The microphone of a small camera robot sits under its lid, and the speaker shares the same air inside. The capsule should hear the room through the lid's 1 mm sound hole and as little as possible of the inside.

Work from the ball's centre, z up. The hole is vertical, at x 0, y -20. Round it the lid has a socket, 5.6 mm across at its mouth and 5.4 mm at its end. The end is the lid's underside, a sphere of 45.9 mm radius, so it slopes. The capsule is a can 4 mm across and 1.5 mm high with a 0.2 mm cloth on top. It goes in from below, with two leads soldered to its back, and nothing but these may reach below z 36. No glue, please: the capsule may need changing.

Sealing and holding without glue calls for a soft part squeezed on both sides, so the boot is moulded in silicone.

It is 5.8 mm across, 0.2 to 0.4 mm more than the socket, and stays in by that squeeze. The pocket for the capsule is 3.7 mm, so it grips the 4 mm can all round. It is 2.1 mm deep: the can and its cloth take 1.7, which leaves the back of the can 0.4 mm inside the boot.

Above the pocket a 1.6 mm passage leads to the lid's hole. It is 0.6 mm wider than the hole, so a boot pushed in slightly off centre still leaves it open.

The top follows the 45.9 mm sphere. A flat top would touch the sloping lid on one side only. The squeezed sides would still seal, but the wedge of air left above the boot would resonate with the hole, at about 5 kHz, and colour the sound.

The part in build123d (millimetres):

```python
"""Microphone boot. Seals the capsule to the hole in the cap."""

import math
from functools import cache
from build123d import *

BALL_R = 47.5
CAP_WALL = 1.6
DRAFT = 1.0
MIC_Y = -20
MIC_HOLE = 1
BOOT_D = 5.8
BOOT_Z = 36.4
ELECTRET_MIC_D = 4  # diameter of the can
ELECTRET_MIC_H = 1.5  # height of the can, without terminals and cloth (0.2)
UP = (Align.CENTER, Align.CENTER, Align.MIN)
CUT, KEEP = Mode.SUBTRACT, Mode.INTERSECT


def tan(degrees):
    return math.tan(math.radians(degrees))


def pins(places, d, root, tip, mode=Mode.ADD, draft=DRAFT):
    """Round bosses, or the holes that core pins leave: d across at height tip, and wider by the draft at height root."""
    wide = d / 2 + abs(tip - root) * tan(draft)
    with Locations([(x, y, min(root, tip)) for x, y in places]):
        if draft:
            Cone(*((wide, d / 2) if root < tip else (d / 2, wide)), abs(tip - root), align=UP, mode=mode)
        else:
            Cylinder(d / 2, abs(tip - root), align=UP, mode=mode)


@cache
def globe(depth=0.0):
    with BuildPart() as body:
        Sphere(BALL_R - depth, rotation=(0, 0, 90))
    return body.part


with BuildPart() as boot:
    pins([(0, MIC_Y)], BOOT_D, BOOT_Z, BALL_R, draft=0)
    add(globe(CAP_WALL), mode=KEEP)
    pins([(0, MIC_Y)], ELECTRET_MIC_D - 0.3, BOOT_Z, BOOT_Z + ELECTRET_MIC_H + 0.6, CUT, 0)
    pins([(0, MIC_Y)], MIC_HOLE + 0.6, BOOT_Z, BALL_R, CUT, 0)

result = boot.part
```
